Therapists pull a washable sensor glove off a stiff hand, and on the thumb they need something to pinch and pull with up to 10 N. It is sewn to stretch knit on a thumb of about 12 mm radius, beside the band that ends a sensor sleeve, on an area no larger than 14 mm along the thumb and 10 mm across. It may stand 8 mm off the cloth, must not scratch the patient, and 200 are needed a year.

One piece of 1 mm tape makes both the grip and its seat. It is cut flat and folded square, with a 1 mm inside radius, so nothing hard is added to the thumb.

The foot is 12 mm long, with 6 mm of flat width for the stitches beside the fold. That spreads the pull along the knit instead of tearing at one point.

The flag rises 3.4 mm beyond the fold, so its top is 5.4 mm above the foot's underside. It is about 5.2 mm wide near the fold and narrows to 1.6 mm at the top, with its corners cut off. At 10 N the tape near the fold carries 10/(5.2 x 1) = 1.9 N/mm². The flag is low, so it is gripped with the fingertips only; whether that suits gloved staff has to be tested on the ward.

The model, in build123d:

```python
"""Thumb tab. x runs along the thumb toward its tip and y out from the cloth; the foot's underside lies at y = -2."""

from build123d import *

PULL_TABS = {"middle": ((130, 118), 143, [(14, 0), (17, 0.3), (22, 1.8), (25.5, 4.8), (22.5, 9.3), (18.5, 7.3), (14, 3.2), (10, 0.6), (0, 0.3), (0, 0)]),
             "thumb": ((38, 50), -13, [(12, 0), (12, 0.3), (6.3, 0.5), (5.3, 2.5), (4.2, 3.4), (2.6, 3.4), (1.4, 1.8), (1, 0.3), (0, 0)])}
PULL_TAPE = 1
PULL_FOOT = 6
digit = "thumb"

flag = PULL_TABS[digit][2]
with BuildPart() as tab:
    with BuildSketch():
        Polygon(*flag, align=None)
    extrude(amount=PULL_TAPE)
    with BuildSketch(Plane.YZ):
        with Locations((0, 2 * PULL_TAPE)):
            Circle(2 * PULL_TAPE)
            Circle(PULL_TAPE, mode=Mode.SUBTRACT)
            Rectangle(2 * PULL_TAPE, 2 * PULL_TAPE, align=Align.MAX, mode=Mode.INTERSECT)
        with Locations((-2 * PULL_TAPE, 2 * PULL_TAPE)):
            Rectangle(PULL_TAPE, PULL_FOOT, align=Align.MIN)
    extrude(amount=flag[0][0])

result = tab.part
```
